The landing skids of a 51 kg spraying quadcopter end in upturned legs of 18 mm tube, and something must cushion and grip where each leg meets the ground. The tube runs level for 79 mm from its joint with the skid, then bends upward through 118° on a 55 mm centreline radius. A collar 25 mm across surrounds the joint, reaches 12 mm along the leg and must stay clear of the ground, as must the skid tube. Each leg lands with up to 251 N, on stones, concrete or wet grass, in sun and pesticide. Crews replace worn ones themselves, without adhesive; the works needs 4,000 a year.

A thick rubber sleeve over the bend covers both the flat contact and the nose-first one. EPDM stands sun, water and most spray chemicals.

It is extruded as plain tube and cured on a bent mandrel, so it keeps the leg's 118° curve when fitted. A straight tube forced round the bend would buckle on the inside.

The bore is 17.4 mm on an 18 mm leg; that 0.6 mm of stretch holds it without adhesive. It presses on the leg with about 0.06 N/mm² over 9,900 mm², some 600 N, so at a dry friction of 0.5 it takes 300 N to shift, and more round the bend: too much to pull off by hand. A worn pad is slit with a knife and peeled off; the new one slides on with soapy water once the leg is parted from the skid. The outside is 33 mm, which lifts the leg's axis 16.5 mm off the ground and leaves 4 mm under the 25 mm collar. The wall is 7.8 mm, enough to cushion and to wear.

The pad covers 36 mm of the level tube, the whole bend and 26 mm of the rising part. It ends 43 mm from the skid joint, well clear of the collar.

CAD program (CadQuery, mm):

```python
"""Skid pad. The origin is on the leg's axis at its joint with the skid; x runs along the level tube toward the bend, y points up."""

from math import cos, radians, sin
import cadquery as cq


def sind(angle):
    return sin(radians(angle))


def cosd(angle):
    return cos(radians(angle))


LEG_BEND = 55
LEG_RAKE = 62
LEG_FOOT = 79
PAD_D = 33
PAD_BORE = 17.4
PAD_FOOT = 36
PAD_SHIN = 26


def on_shin(length):
    """A point of the leg's straight part, so far above the bend."""
    return (LEG_FOOT + LEG_BEND * sind(LEG_RAKE) - length * cosd(LEG_RAKE), LEG_BEND * (1 + cosd(LEG_RAKE)) + length * sind(LEG_RAKE))


def leg_path(foot, shin):
    return (
        cq.Workplane("XY")
        .moveTo(LEG_FOOT - foot, 0)
        .lineTo(LEG_FOOT, 0)
        .tangentArcPoint(on_shin(0), relative=False)
        .lineTo(*on_shin(shin))
    )


def bent_tube(d, bore, foot, shin):
    return (
        cq.Workplane("YZ", origin=(LEG_FOOT - foot, 0, 0))
        .circle(d / 2)
        .circle(bore / 2)
        .sweep(leg_path(foot, shin))
    )


result = bent_tube(PAD_D, PAD_BORE, PAD_FOOT, PAD_SHIN)
```
